Five keys of a dash camera pass a finger's push to five switches on the board beneath. In mm from the middle of the housing's round spine (x along it, y up, z outward), the housing has holes of 6.4 x 3.8 at 8.9 pitch on y 8.2, through a skin of 16.5 outer radius. The switch plungers end at z 10.9, travel 0.25 and snap at 2 N; the board's face is at z 9. Two 1.4 mm pegs at (±12.3, -1.8) hang from the housing, with seats around them at z 12. The finger should feel 1.5 to 4 N, and no key may fall out. 50,000 sets a year are needed, for a cabin of -10 to 60 °C.

Five loose keys would mean five pieces to place, each free to rattle. One ABS moulding does it all: the keys hang on thin arms from a common bar.

Each arm is 2 mm wide, 1 mm thick and 8 mm long. A key starts 0.1 mm above its plunger, so it moves 0.35 mm. With ABS at 2,200 MPa that takes about 0.4 N and stresses the arm's root to 12 MPa. With the switch, the finger feels about 2.4 N.

The bar fits over the two pegs. Five feet, 2 mm long, stand on the board and hold the bar up against the seats. Ears 0.8 mm wide on each side are too broad for the holes and keep the keys in. The keys stand 0.5 mm proud of the skin so that a finger finds them, and two core holes in each keep the plastic from sinking.

The model, in CadQuery:

```python
"""Key strip."""

from math import radians, tan
import cadquery as cq

DRAFT = 1
FINE_DRAFT = 0.6
WIDTH = 60
SPINE_R = 16.5
KEY = (6, 3.4)
KEY_Y = 8.2
KEY_PITCH = 8.9
KEY_PROUD = 0.5
KEY_XS = [k * KEY_PITCH for k in range(-2, 3)]
BOARD_Z, BOARD_T = 8, 1
BOARD_TOP = BOARD_Z + BOARD_T
SWITCH_H = 1.9
KEY_PLAY = 0.1
KEY_Z = BOARD_TOP + SWITCH_H + KEY_PLAY
ARM_W, ARM_T, BAR_Y, BAR_W, PEG_D, EAR = 2, 1, -2.5, 2, 1.4, (0.8, 1)
BAR_PEGS = [(s * 12.3, -1.8) for s in (-1, 1)]


def post(d, tip, root, draft=FINE_DRAFT):
    """A drafted boss or core pin on the z axis, d across at its tip."""
    length = abs(root - tip)
    return cq.Solid.makeCone(
        d / 2,
        d / 2 + length * tan(radians(draft)),
        length,
        cq.Vector(0, 0, tip),
        cq.Vector(0, 0, 1 if root > tip else -1),
    )


def posts(points, pin):
    """The same pin at each of the points."""
    return cq.Workplane("XY").pushPoints(points).eachpoint(lambda loc: pin.moved(loc))


key_points = [(x, KEY_Y) for x in KEY_XS]
base = cq.Workplane("XY", origin=(0, 0, KEY_Z))

key_tops = cq.Sketch().push(key_points).rect(*KEY).reset().vertices().fillet(0.4).reset()
keys = (
    base.placeSketch(key_tops)
    .extrude(SPINE_R - KEY_Z, taper=0.6)
    .intersect(cq.Workplane("YZ").circle(SPINE_R + KEY_PROUD).extrude(WIDTH / 2, both=True))
)

bar = base.pushPoints([(0, BAR_Y)]).rect(4 * KEY_PITCH + ARM_W, BAR_W).extrude(ARM_T)
arms = (
    base.pushPoints([(x, (BAR_Y + KEY_Y) / 2) for x in KEY_XS])
    .rect(ARM_W, KEY_Y - BAR_Y)
    .extrude(ARM_T)
)
# ears keep each key under the shell
ears = base.pushPoints(key_points).rect(KEY[0] + 2 * EAR[0], EAR[1]).extrude(ARM_T)
eyes = base.pushPoints(BAR_PEGS).circle(PEG_D / 2 + 0.95).extrude(ARM_T)
eye_holes = base.pushPoints(BAR_PEGS).circle(PEG_D / 2 + 0.1).extrude(ARM_T)

strip = bar.union(arms).union(ears).union(eyes).cut(eye_holes).union(keys)

# feet: the board holds the bar against the shell
strip = strip.union(posts([(x, BAR_Y) for x in KEY_XS], post(PEG_D, BOARD_TOP, KEY_Z, DRAFT)))

# cored out
strip = strip.cut(
    posts(
        [(x + s * 1.6, KEY_Y - 0.2) for x in KEY_XS for s in (-1, 1)],
        post(1.2, KEY_Z + 2.4, KEY_Z),
    )
)

result = strip
```
